Pin for the moving end of a robot's spring balancer, 200 a year. The balancer's eye is 36 mm wide and holds two needle bearings with 25 mm bores. It swings between two lugs of the robot's arm and pulls with up to 24 kN.

Measure from the outer face of the first lug. That lug reaches to 34 mm, the gap for the eye runs from 34 to 74 mm, and the second lug starts at 74 mm. Its reamed 25 mm bore goes on to 138 mm, where the drive's case partly covers it, so the pin can enter and leave only from the first lug's side. The first lug has four M6 threads on a 46 mm circle. The pin must not turn or creep out, and must come out again after years in dust.

Bearings and lugs settle the diameter at 25 mm, so the question is whether that is strong enough. With the lugs' reactions taken at mid-depth, the bending moment is 24,000 x (36 + 8 + 68) / 8 = 336 N m. The section modulus is 1,534 mm³, which gives 219 MPa. Quenched and tempered 42CrMo4 takes that with a wide margin; plain mild steel would be close to yield.

The shank is turned to 24.99 mm, a sliding fit in the reamed lugs. It is 110 mm long, so 36 mm sits in the second lug, about as much as in the first.

A flange of 60 x 6 mm with four clearance holes stops it turning and creeping. As nobody can drive the pin out from behind, the flange side has an M8 thread in its centre for a puller. Chamfers of 1 mm lead the shank through the bearings.

The part in OpenSCAD (millimetres):

```openscad
// Eye pin. z = 0 is the flange's underside, on the first lug's outer face; the shank runs toward -z, so 34 mm in the brief is z = -34.

$fn = 96;

PITCH = 1.25;       // M8
TAP_DRILL = 6.8;    // M8
CLEAR = 6.6;        // M6
BALANCER_PIN = 25;
BALANCER_PIN_CIRCLE = 46;

pin_d = BALANCER_PIN - 0.01;
length = 110;
flange_d = 60;
flange_thick = 6;
ease = 1;
thread_d = 8;
thread_depth = 12;
eps = 0.01;

// A shaft along z from z0 to z1, chamfered at the low and high ends
module shaft(d, z0, z1, low = 0, high = 0) {
    rotate_extrude()
        polygon([
            [0, z0],
            [d / 2 - low, z0],
            [d / 2, z0 + low],
            [d / 2, z1 - high],
            [d / 2 - high, z1],
            [0, z1]
        ]);
}

module eye_pin() {
    shaft(pin_d, -length, flange_thick / 2, low = ease);
    shaft(flange_d, 0, flange_thick, low = ease, high = ease);
}

module balancer_screws() {
    for (angle = [45 : 90 : 315])
        rotate([0, 0, angle])
            translate([BALANCER_PIN_CIRCLE / 2, 0, 0])
                children();
}

// A tapped hole that runs down from z = 0, with its drill point
module tapped(d, depth, inner) {
    drill_depth = depth + 3 * PITCH;
    rotate_extrude()
        polygon([
            [0, eps],
            [0, -drill_depth - 0.3 * inner],
            [inner / 2, -drill_depth],
            [inner / 2, -depth],
            [d / 2, -depth],
            [d / 2, eps]
        ]);
}

difference() {
    eye_pin();

    balancer_screws()
        translate([0, 0, -0.5])
            cylinder(d = CLEAR, h = flange_thick + 1);

    // the thread takes a puller
    translate([0, 0, flange_thick])
        tapped(thread_d, thread_depth, TAP_DRILL);
}
```
